- Brings the drive of a robot's last axis down to the ring gear that turns the torch.
- Datum: lower face of the ring gear's teeth, heights upward.
- Ring gear: 66 teeth, module 1, 20°, profile shift –0.3, 9 mm wide, 40 mm away.
- Lower bearing: 12 × 24 × 6 mm, from 16 to 22 mm. Upper bearing: 8 × 22 × 7 mm, from 52 to 59 mm. A spacer of 9.5 mm bore stands between their inner rings.
- Above them a mitre gear of 8 mm bore starts at 59.5 mm and ends at 71; its M4 set screw is at 63 mm.
- Peak torque 2.1 N m, both ways, at up to 500 rpm, in grease.
- Play shows directly at the welding wire, so seats and teeth must run true.
- 1,000 a year.

Centres of 40 mm at module 1 leave 14 teeth beside the 66. So few would be undercut at 20°, so the profile is shifted by +0.3, which also balances the ring gear's –0.3. The tooth force is 303 N; on 9 mm of face that is about 303 / (9 × 0.3) = 112 MPa at the root.

Teeth and shaft are one piece, with no joint to add play. The teeth run on to 16 mm, where their end face is the lower bearing's shoulder. The journal above is 12 mm, just under the 12.1 mm root circle, so the hob runs out without cutting it.

Then come a 9.4 mm waist inside the spacer, an 8 mm journal, and a slightly smaller 8 mm end on which the mitre gear slides. A flat there takes the set screw.

The shaft is 16MnCr5, case-hardened for the small teeth's wear. Its journals are ground afterwards.

The part in CadQuery (millimetres):

```python
"""J6 pinion shaft."""

import math
import cadquery as cq

EDGE_BREAK = 0.4
SLIP = 0.04
NIP = 0.004  # k5: the lower bearing's inner ring is pressed on; its outer ring sits in a K6 bore, to keep play out
FIRM_NIP = 0.009  # m5, under bearings with C3 clearance
J6_PINION_TEETH = 14
J6_SHIFT = 0.3
J6_BACKLASH = 0.005


def polar(r, angle):
    return r * math.cos(math.radians(angle)), r * math.sin(math.radians(angle))


def flank(module, teeth, shift, backlash):
    """One flank of a 20 degree involute tooth: (radius, degrees from the tooth's middle), from root to tip."""
    pitch, pressure = module * teeth / 2, math.radians(20)
    base, root, tip = pitch * math.cos(pressure), pitch + module * (shift - 1.25), pitch + module * (shift + 1)
    half = (module * (math.pi / 2 + 2 * shift * math.tan(pressure)) - backlash) / (2 * pitch) + math.tan(pressure) - pressure
    radii = [max(base, root) + (tip - max(base, root)) * (k / 4) ** 1.5 for k in range(5)]
    points = [(r, math.degrees(half - math.tan(math.acos(base / r)) + math.acos(base / r))) for r in radii]
    return [(root, points[0][1])] * (root < base) + points


def contour(steps):
    """The line (r, z) of a row of turned steps (diameter, length), its edges broken."""
    points, z = [], 0
    for k, (d, length) in enumerate(steps):
        r = d / 2
        before = steps[k - 1][0] / 2 if k else 0
        after = steps[k + 1][0] / 2 if k + 1 < len(steps) else 0
        points += [(r - EDGE_BREAK, z), (r, z + EDGE_BREAK)] if r - before > EDGE_BREAK else [(r, z)]
        z += length
        points += [(r, z - EDGE_BREAK), (r - EDGE_BREAK, z)] if r - after > EDGE_BREAK else [(r, z)]
    return points


PIN = 8 - SLIP / 2
FIRM_JOURNAL = 8 + FIRM_NIP
FLAT = 3.5
J6_PINION_SHAFT = [(J6_PINION_TEETH + 2 + 2 * J6_SHIFT, 16), (12 + NIP, 6), (9.4, 29.5), (FIRM_JOURNAL, 7.5), (PIN, 12)]
module = 1
teeth = J6_PINION_TEETH
shift = J6_SHIFT
backlash = J6_BACKLASH
width = 16

# The turned blank
outside = contour(J6_PINION_SHAFT)
shaft = (
    cq.Workplane("XZ")
    .polyline([(0, 0), *outside, (0, outside[-1][1])])
    .close()
    .revolve(360, (0, 0, 0), (0, 1, 0))
)

# The ring round the teeth, with a tooth on +x
side = flank(module, teeth, shift, backlash)
(root, root_half), (tip, tip_half) = side[0], side[-1]
gaps = cq.Workplane("XY").circle(module * (teeth / 2 + 3)).moveTo(*polar(root, -root_half))
for turn in (360 * k / teeth for k in range(teeth)):
    rising = [polar(r, turn - a) for r, a in side]
    falling = [polar(r, turn + a) for r, a in reversed(side)]
    gaps = (
        gaps.lineTo(*rising[1])
        .spline(rising[2:], includeCurrent=True)
        .threePointArc(polar(tip, turn), falling[0])
        .spline(falling[1:-1], includeCurrent=True)
        .lineTo(*falling[-1])
        .threePointArc(polar(root, turn + 180 / teeth), polar(root, turn + 360 / teeth - root_half))
    )
gaps = gaps.close().extrude(width)

# The flat on the pin
flat = cq.Workplane("YZ", origin=(FLAT, 0, 67)).rect(20, 14).extrude(1)

result = shaft.cut(gaps).cut(flat)
```
